The encoder cable of a servo motor plugs in here, on top of a plastic tower, 24.8 × 18.4 mm at its top, in coolant splash at up to about 90 °C. From the tower's centre, two countersunk 2 mm screws go down into it at (10.2, 7) and (−10.2, −7) mm, and the plug's two M2 screws come in on the other diagonal; a 1.5 mm rubber gasket on the tower must be held at 1.15 mm and leaves the corners free beyond x 8.2 and y 5 mm. The plug fills 17.2 × 7.2 mm, seals on a flat land round its shroud and meets nine 1 mm pins with 1.7 mm collars, five at y −1.4 and four at y 1.4, 2.8 mm apart, whose ends lie 3.2 mm below and 4.2 mm above their collars' seat; 60,000 a year, without a side slide if possible.

Flame-retardant PBT with 30 % glass holds pressed pins and melted-in inserts when warm. All features run up or down, so the mould needs no slide: it parts at the underside, and a core forms the room for the solder tails.

The base is 27 × 21.4 × 3.2 mm and overhangs the tower by at least 1 mm all round. Four pads under its corners stand 1.15 mm down in the gasket's free corners, so the screws tighten plastic on plastic and the rubber's squeeze is fixed.

Two low steps lift the plug's sealing land. The upper one, 23.2 × 13.6 mm at its foot with 6.7 mm corners, passes just inside the screw heads, so no hole breaks the land. The shroud is about 1.2 mm thick and rises to 9 mm, above the pins' tips, and a small rib inside it keys the plug. Pin holes of 0.99 mm in a 2 mm floor grip the pins.

The model, in CadQuery:

```python
"""Encoder receptacle."""

import math

import cadquery as cq

EDGE_R = 0.8
BLEND_R = 0.4  # inside corners of mouldings
DRAFT = 1
PIN_D = 1
PIN_FLOOR, PIN_TIGHT = 2, 0.01  # the pin is knurled where the floor holds it
SHROUD_WALL, TAIL_ROOM_R = 1.2, 1.9
M2_CLEAR = 2.2
SIGNAL_HEAD = 3.8
INSERT_D = 3
GASKET_GAP = 1.15
PAD_SIDE, PAD_R, PAD_AT = 4.1, 1.4, (10.35, 7.15)  # under the encoder receptacle's corners
SIGNAL_BASE = (27, 21.4, 3.2)
SIGNAL_FRONT_R = 2
SIGNAL_RELIEF = (20, 1.3, 1.3)  # under the base's front edge: length, depth, height
SIGNAL_STEPS = ((25, 16.6, 0.6, 6.6), (23.2, 13.6, 0.5, 6.7))  # length, width, rise, corner radius; the plug seals on the upper one
SIGNAL_SHROUD = (19.6, 9.6, 9, 4)
SIGNAL_SCREW = (10.2, 7)
SIGNAL_PINS = [(2.8 * (k - 2), -1.4) for k in range(5)] + [(2.8 * (k - 1.5), 1.4) for k in range(4)]
SIGNAL_FLOOR = 4


def diagonal(corner, hand):
    return [(corner[0], hand * corner[1]), (-corner[0], -hand * corner[1])]


SIGNAL_SCREWS, SIGNAL_INSERTS = diagonal(SIGNAL_SCREW, 1), diagonal(SIGNAL_SCREW, -1)


def half_section(*corners):
    """The section of a round feature, from corners given as diameter and z."""
    return cq.Workplane("XZ").polyline([(d / 2, z) for d, z in corners]).close()


def rounded_rect(length, width, radius):
    return cq.Sketch().rect(length, width).vertices().fillet(radius).reset()


def shroud_outline(size, inset=0):
    return rounded_rect(size[0] - 2 * inset, size[1] - 2 * inset, size[3] - inset)


def receptacle(base, front_r, steps, shroud, pins, screws, head, inserts):
    """A connector body before it is hollowed: base, sealing steps, shroud, pin holes, its own two screws and two inserts for the plug's."""
    outline = (
        cq.Sketch()
        .rect(base[0], base[1])
        .vertices(">Y")
        .fillet(front_r)
        .reset()
        .vertices("<Y")
        .fillet(EDGE_R)
        .reset()
    )
    body = cq.Workplane("XY").placeSketch(outline).extrude(base[2], taper=DRAFT)
    body = body.faces(">Z").edges().fillet(0.3)
    level = base[2]
    for length, width, rise, radius in steps:
        step = (
            cq.Workplane("XY", origin=(0, 0, level))
            .placeSketch(rounded_rect(length, width, radius))
            .extrude(rise, taper=10 * DRAFT)
        )
        body = body.union(step)
        level += rise
    body = body.union(
        cq.Workplane("XY", origin=(0, 0, level))
        .placeSketch(shroud_outline(shroud))
        .extrude(shroud[2] - level, taper=DRAFT)
    )
    x, y = shroud[0] / 2 + 0.1, shroud[1] / 2 + 0.1
    foot = cq.selectors.BoxSelector((-x, -y, level - 0.1), (x, y, level + 0.1), boundingbox=True)
    body = body.edges(foot).fillet(BLEND_R)
    body = body.cut(cq.Workplane("XY").pushPoints(pins).circle((PIN_D - PIN_TIGHT) / 2).extrude(shroud[2]))
    body = body.cut(cq.Workplane("XY").pushPoints(inserts).circle(INSERT_D / 2).extrude(shroud[2]))
    sink = half_section(
        (0, 0),
        (M2_CLEAR, 0),
        (M2_CLEAR, base[2] - (head - M2_CLEAR) / 2),
        (head, base[2]),
        (head, level + 1),
        (0, level + 1),
    ).revolve(360, (0, 0, 0), (0, 1, 0))
    for x, y in screws:
        body = body.cut(sink.translate((x, y, 0)))
    return body


body = receptacle(SIGNAL_BASE, SIGNAL_FRONT_R, SIGNAL_STEPS, SIGNAL_SHROUD, SIGNAL_PINS, SIGNAL_SCREWS, SIGNAL_HEAD, SIGNAL_INSERTS)
body = body.cut(
    cq.Workplane("XY")
    .box(*SIGNAL_RELIEF, centered=(True, False, False))
    .translate((0, SIGNAL_BASE[1] / 2 - SIGNAL_RELIEF[1], 0))
)

# The plug's room with its key, and the room for the solder tails
depth = SIGNAL_SHROUD[2] - SIGNAL_FLOOR
key = (
    cq.Workplane("XY", origin=(0, SIGNAL_SHROUD[1] / 2 - SHROUD_WALL, SIGNAL_FLOOR))
    .placeSketch(rounded_rect(SHROUD_WALL, SHROUD_WALL, 0.3))
    .extrude(depth)
)
mouth = (
    cq.Workplane("XY", origin=(0, 0, SIGNAL_FLOOR))
    .placeSketch(shroud_outline(SIGNAL_SHROUD, SHROUD_WALL))
    .extrude(depth)
    .cut(key)
    .faces(">Z")
    .wires()
    .val()
)
bottom = mouth.offset2D(-depth * math.tan(math.radians(DRAFT)), "intersection")[0].translate(cq.Vector(0, 0, -depth))
body = body.cut(cq.Workplane(obj=cq.Solid.makeLoft([mouth, bottom])))
floor = body.faces("|Z").faces(
    cq.selectors.BoxSelector((-9, -4, SIGNAL_FLOOR - 0.1), (9, 4, SIGNAL_FLOOR + 0.1))
)
body = body.newObject(floor.val().outerWire().Edges()).fillet(BLEND_R)
tail_room = rounded_rect(2 * (PIN_D - SIGNAL_PINS[0][0]), SIGNAL_SHROUD[1] - 2 * SHROUD_WALL - 1, TAIL_ROOM_R)
body = body.cut(cq.Workplane("XY").placeSketch(tail_room).extrude(SIGNAL_FLOOR - PIN_FLOOR, taper=DRAFT))

# Four pads fill the gasket's notches and set its squeeze
pads = (
    cq.Workplane("XY")
    .rarray(2 * PAD_AT[0], 2 * PAD_AT[1], 2, 2)
    .rect(PAD_SIDE, PAD_SIDE)
    .extrude(-GASKET_GAP)
    .edges("|Z")
    .fillet(PAD_R)
    .cut(
        cq.Workplane("XY")
        .pushPoints(SIGNAL_SCREWS + SIGNAL_INSERTS)
        .circle(M2_CLEAR / 2)
        .extrude(-GASKET_GAP)
    )
)

result = body.union(pads)
```
